Middle gear of a two-stage reduction in a hand-pressed juicer.

- Datum: its axis, a fixed 5 mm steel pin; z 0 is the top of a 9 mm boss round the pin, on which the part rests. The plate under the boss is at z −4.1.
- Input: acetal pinion, 14 teeth, module 0.8, 20°, shift +0.3, teeth from z −3.8 to 3.2, axis 22.4 away. Reduction here 3 to 1.
- Output: acetal gear, 55 teeth, module 1, shift −0.3, axis 34.5 away. It slides while meshed: teeth from z 6.7 to 13.7 at rest, from 3.7 to 10.7 when working, and 1.5 lower in the worst case.
- Ceiling: a boss at z 10.5.
- 250 rpm, 0.3 N m at stall, in both directions.
- Greased, warm from the motor. Tooth faces no wider than 8 mm.
- Quantity: 200,000 a year.

Both neighbours are acetal, so this gear is PA6, since unlike plastics wear less on each other. One moulding carries both sets of teeth, cut in the same mould half so that they stay concentric.

The centre distances fix the counts: 42 teeth of module 0.8 below and 14 of module 1 above. The small set has a +0.3 shift against undercut, the large one −0.3 to suit its pinion.

The wheel is 5.5 mm wide, from z −3.3 to 2.2, and lies wholly within the pinion's face. Its top is exactly where the sliding gear ends in the worst case. The upper teeth are 8 mm wide and keep 6.5 mm in mesh at work, under 0.3 / 0.007 = 43 N.

A recess under the wheel takes the boss and leaves a 2.2 mm web. The 5.2 mm bore runs on the pin for 10.2 mm, which keeps the gear upright.

The part in CadQuery (millimetres):

```python
"""Compound gear. Here z 0 is the wheel's underside, 3.3 mm below the brief's z 0 (the top of the boss)."""

from math import acos, cos, degrees, pi, radians, sin, tan
import cadquery as cq

DRAFT = 0.6
PINION_TEETH = 14
WHEEL_TEETH = 42
FAST_M, SLOW_M, SHIFT, BACKLASH = 0.8, 1, 0.3, 0.15
WHEEL_H = 5.5
IDLER_PINION_H = 8
WEB_T = 2.2
PIN_D = 5


def polar(r, angle):
    return r * cos(radians(angle)), r * sin(radians(angle))


def lean(height, angle=DRAFT):
    return abs(height) * tan(radians(angle))


def post(d, root, tip, draft=DRAFT):
    """A drafted boss or core pin along z, d across at its tip."""
    way = cq.Vector(0, 0, tip - root)
    cone = cq.Solid.makeCone(d / 2 + lean(tip - root, draft), d / 2, abs(tip - root), cq.Vector(0, 0, root), way)
    return cq.Workplane(obj=cone)


def teeth(module, count, shift):
    """A 20 degree involute gear with round roots and a tooth on +x."""
    pitch, press = module * count / 2, radians(20)
    base, root = pitch * cos(press), pitch - module * (1.25 - shift)
    radii = [root + module * (0.25 + k * 0.4) for k in range(6)]  # up the flank, to the tip

    def half(r):
        roll = acos(min(base / r, 1))
        return degrees((pi / 2 + 2 * shift * tan(press) - BACKLASH / 2) / count + tan(press) - press - tan(roll) + roll)

    sketch = cq.Workplane("XY").moveTo(*polar(radii[0], -half(radii[0])))
    for at in (k * 360 / count for k in range(count)):
        up, down = ([polar(r, at + side * half(r)) for r in radii] for side in (-1, 1))
        sketch = (
            sketch.spline(up[1:], includeCurrent=True)
            .lineTo(*down[-1])
            .spline(down[-2::-1], includeCurrent=True)
            .threePointArc(polar(root, at + 180 / count), polar(radii[0], at + 360 / count - half(radii[0])))
        )
    return sketch.close()


wheel = teeth(FAST_M, WHEEL_TEETH, -SHIFT).extrude(WHEEL_H)
pinion = teeth(SLOW_M, PINION_TEETH, SHIFT).extrude(IDLER_PINION_H).translate((0, 0, WHEEL_H))

gear = (
    wheel.union(pinion)
    .cut(post(FAST_M * (WHEEL_TEETH - 9), 0, WHEEL_H - WEB_T, 2))
    .faces(">Z")
    .workplane(origin=(0, 0, 0))
    .hole(PIN_D + 0.2)
)

result = gear
```
